A robot's front column shell is formed ABS, 3 mm thick. This part stiffens it near the top and fastens it to a metal frame.

- The shell is open to the rear. At this level its inside is about 180 mm wide and 67 deep, measured forward from the frame's face. It has rounded corners, a slightly crowned front, and sides that lean in about 5° toward the top.
- The frame's face is flat but for two things at its middle. Two M4 screws come through it from behind, 52 mm to either side of the middle. They are undone for service.
- At the middle of that face a pin's end stands out 1 mm, and its top is 6 mm below the line of the M4 screws. A screw's head stands out 3.3 mm, from 8.7 mm above that line.
- Speaker leads rise inside the shell, ahead of the frame, and need a free passage.
- No fixing may show on the shell's outside.
- It carries a third of the shell's weight, about 4 N, and a visitor's 10 N press.
- 60 a year, indoors.

With no fixing allowed outside, the rib is bonded to the shell and screwed to the frame. It is a closed hoop: a band that follows the shell's inside, with a straight bar across the back.

The band is 5.9 mm thick and 10 high, and follows the shell's lean with 0.1 mm left for glue. The middle stays open for the leads. The bar is 10 mm deep, so that each M4 insert's 8 mm hole ends inside it. The hole is 5 mm across and leaves 2.5 mm above and below. At 10 high the bar passes between the frame's pin and screw head, 1 mm clear of the pin and 3.7 mm of the head.

The loads are a few newtons, so PETG printed from filament is enough and needs no tool. The hoop lies flat on the bed. Its outline is then true in each layer, and the 5° lean prints without support.

The model, in build123d:

```python
"""Upper rib.

It is drawn in its place on the robot: z is up from the floor, and the front is toward -y.
The frame's face lies at y = 53, its middle at x = 0, and the two screws at z = 752.
"""

from functools import cache
from math import radians, tan
from build123d import *

FRONT = (0, -1, 0)
UP = (0, 0, 1)
SIDES = (1, -1)
INSERT_LENGTH = {3: 4, 4: 6}  # heat-set inserts, in holes of d + 1
MAST_Y, SEAM_Y = 70, 58  # the mast's axis; the seam between the shells
COLUMN_ROWS = ((178, 131, 116, 52), (570, 108, 98, 42), (980, 72, 72, 30))  # height, half width, from the mast to the front, corner
COLUMN_BACK = 62  # from the mast to the flat back
COLUMN_DRAFT, COLUMN_CROWN, COLUMN_FOOT_R = 4, 3, 40  # the front's radius is three half widths
FRONT_WALL = 3.0
MAST = 30
SHEET = 2
FORMER_LEVELS = (222, 510, 740)
RIB_Z = 12
RIB_H = 10
RIB_BOLT_X = 52
ADD, CUT, KEEP = Mode.ADD, Mode.SUBTRACT, Mode.INTERSECT
ON_BASE = (Align.CENTER, Align.CENTER, Align.MIN)


def block(x, y, z, mode=ADD):
    """A box between two values on each axis."""
    with Locations((min(x), min(y), min(z))):
        Box(abs(x[1] - x[0]), abs(y[1] - y[0]), abs(z[1] - z[0]), align=Align.MIN, mode=mode)


def along(at, way):
    """The place at a point whose z axis points that way."""
    return Location(Plane(at, z_dir=way))


def pegs(d, length, points, way=UP, mode=ADD):
    """Round bosses, from each point along a way."""
    with Locations(*[along(p, way) for p in points]):
        Cylinder(d / 2, length, align=ON_BASE, mode=mode)


def holes(d, depth, points, way=UP):
    pegs(d, depth, points, way, CUT)


def insert_holes(size, points, way):
    """Holes for heat-set inserts, with room for the screw's tip behind them."""
    holes(size + 1, INSERT_LENGTH[size] + 2, points, way)


def span(half, middle=0):
    return middle - half, middle + half


def both_halves(points):
    return [*points, *[(-x, y) for x, y in reversed(points)]]


def column_section(side, z, half, depth, corner, inset, past):
    """Half a section: side -1 is the crowned front, side 1 the flat back. It runs on past the seam."""
    slope, crown = tan(radians(COLUMN_DRAFT)), COLUMN_CROWN * half
    depth = (depth if side < 0 else COLUMN_BACK) + side * (MAST_Y - SEAM_Y)
    deep, wide = depth - inset, half - inset
    with BuildSketch(Plane((0, SEAM_Y, z))) as s:
        with BuildLine():
            Polyline(*both_halves([(wide + slope * past, -side * past), (wide - slope * (deep + (side < 0)), side * (deep + (side < 0)))]), close=True)
        make_face()
        if side < 0:
            with Locations((0, crown - depth)):
                Circle(crown - inset, mode=KEEP)
        fillet([v for v in s.vertices() if side * v.Y > 0], corner - inset)
    return s.sketch


@cache
def column_body(side, inset=0, past=20):
    """Half the column, so far inside the skin, with its foot turned in."""
    with BuildPart() as p:
        loft([column_section(side, *row, inset, past + inset) for row in COLUMN_ROWS])
        split(bisect_by=Plane.XY.offset(COLUMN_ROWS[0][0] + inset + 1))
        fillet(p.edges().group_by(Axis.Z)[0].sort_by(Axis.Y, reverse=side < 0)[1:], COLUMN_FOOT_R - inset)
    return p.part


def rib(z):
    """A hoop that is bonded inside the front shell and screwed to the metal frame; z is the screws' height"""
    rear = MAST_Y - MAST / 2 - SHEET
    with BuildPart() as room:
        block(span(150), (-100, rear - 10), span(RIB_H, z))
        add(column_body(-1, FRONT_WALL + 6), mode=KEEP)
    with BuildPart() as p:
        block(span(150), (-100, rear), span(RIB_H / 2, z))
        add(column_body(-1, FRONT_WALL + 0.1), mode=KEEP)
        add(room.part, mode=CUT)
        insert_holes(4, [(s * RIB_BOLT_X, rear, z) for s in SIDES], FRONT)
    return p.part


@cache
def make_upper_rib():
    return rib(FORMER_LEVELS[2] + RIB_Z)


result = make_upper_rib()
```
